Hung under an aluminium deck, this tray heats and spreads the air for a microplate chamber. In mm from the deck's underside and the tray's middle (x/y), the deck has M3 threads at x −115, 0 and 115, y ±54, used with 7 mm washers; a heater inside and a blower outside, each 60 square and 15 thick, 105 g together, are centred on −82/0 and clamped through the tray by 4.8 mm screws on a 50 mm square, and the heater's leads leave at −45/0. Up to 30 ml of spilt liquid falls in through deck openings between x −29 and 128, and must leave at 58/0, over a vent, without wetting a heater whose air can reach 90 °C; wire collars begin at x 138 and at y 62, the case's floor is 48 below, and 1,500 trays are needed a year.

Hot air and spilt liquid share this tray, so the heater has to stand above the liquid. A moulded island, 5 mm higher than the floor, carries it. The floor round the island is about 16,900 mm², and its hollow towards the drain holds 16 ml. Spread over all of it, the other 14 ml would be 14,000 / 16,900 = 0.8 mm deep; a puddle that doesn't spread so far stands about 3 mm above the hollow's rim, so even with the drain blocked it stays some 2 mm below the island's top. The drips land to the right of the island, and the leads' 6 mm hole is in its top.

From a level floor the spill need not leave. Water stands about 3 mm deep on plastic before it spreads, so 30 ml would cover only 30,000 / 3 = 10,000 mm² and could stop short of the drain. The floor right of the island therefore falls to the drain from all sides. The longest way, from the corners beside the island, is 100 mm, and a fall of 2° over it puts the drain 100 × tan 2° = 3.5 mm lower than the island's foot. Drops too small to run dry in the warm air. The underside follows the fall, so the drain ends 29 + 3.5 = 32.5 mm under the deck, 15.5 mm above the case's floor.

The island is hollow below, so the blower sits up in it and ends 39 mm under the deck. That leaves 9 mm above the case's floor for air to enter. A 54 mm hole joins blower and heater, and 7 mm over the heater lets the air turn along the tray.

Injection moulding forms island, walls and flange together, with 2 mm walls and 3° draft; every hole lies along the pull. Glass-filled PBT stays stiff at 90 °C, and the V0 grade is flame-retardant beside a heater. The flange is wide enough for the washers.

CAD program (CadQuery, mm):

```python
"""Duct, drawn upside down: z = 0 is the deck's underside, and z points down."""

import cadquery as cq

MOULDED = 2
M3_CLEAR = 3.4
FAN_CLEAR = 5.2
DUCT = (260, 96, 29)
DUCT_SCREWS = [(x, y) for x in (-115, 0, 115) for y in (-54, 54)]
HEATER_X = -82
HEATER_LEADS = (-45, 0)
BLOWER = 60
BLOWER_PITCH = 50
ISLAND = (76, 66, 5)
DUCT_DRAIN = (58, 0)
HOLLOW_X = 44
HOLLOW = (160, 84, 3.5)  # the floor's fall to the drain, 2 degrees at the least


def square(pitch):
    return [(x, y) for x in (-pitch / 2, pitch / 2) for y in (-pitch / 2, pitch / 2)]


def rounded(length, width, r):
    return cq.Sketch().rect(length, width).vertices().fillet(r).reset()


def tub(size, inset=0):
    """A drafted box that stands on z = 0; with an inset, the room inside it."""
    return (
        cq.Workplane("XY")
        .placeSketch(rounded(size[0] - 2 * inset, size[1] - 2 * inset, 8 - inset))
        .extrude(size[2] - inset, taper=3)
        .faces(">Z")
        .edges()
        .fillet(3 - inset)
    )


def flanged_tub(size):
    x, y = size[0] / 2 + 1, size[1] / 2 + 1
    return (
        cq.Workplane("XY")
        .placeSketch(rounded(size[0] + 10, size[1] + 22, 5))
        .extrude(MOULDED, taper=3)
        .union(tub(size))
        .edges(
            cq.selectors.BoxSelector(
                (-x, -y, MOULDED - 0.1), (x, y, MOULDED + 0.1), boundingbox=True
            )
        )
        .fillet(1)
    )


def duct_skin(inset=0):
    """The duct as a solid; with an inset, the room inside it. Heater and blower sit on an island, above what drains through; the floor beside it falls to the drain."""
    island = (
        cq.Workplane("XY", origin=(HEATER_X + 5, 0, DUCT[2] - ISLAND[2] - inset))
        .placeSketch(rounded(ISLAND[0] + 2 * inset, ISLAND[1] + 2 * inset, 4 + inset))
        .extrude(2 * ISLAND[2], taper=-3)
    )
    hollow = (
        cq.Workplane("XY", origin=(0, 0, DUCT[2] - inset))
        .pushPoints([(HOLLOW_X, 0)])
        .rect(HOLLOW[0], HOLLOW[1])
        .workplane(offset=HOLLOW[2])
        .pushPoints([DUCT_DRAIN])
        .rect(4, 4)  # lies within the drain's hole, so nothing level is left
        .loft(ruled=True)
    )
    skin = tub(DUCT, inset) if inset else flanged_tub(DUCT)
    return skin.union(hollow).cut(island)


holes = (
    cq.Workplane("XY")
    .pushPoints([(HEATER_X, 0)])
    .circle(BLOWER / 2 - 3)
    .pushPoints([(HEATER_X + x, y) for x, y in square(BLOWER_PITCH)])
    .circle(FAN_CLEAR / 2)
    .pushPoints(DUCT_SCREWS)
    .circle(M3_CLEAR / 2)
    .pushPoints([HEATER_LEADS, DUCT_DRAIN])
    .circle(6 / 2)
    .extrude(DUCT[2] + HOLLOW[2])
)

result = duct_skin().cut(duct_skin(MOULDED)).cut(holes)
```
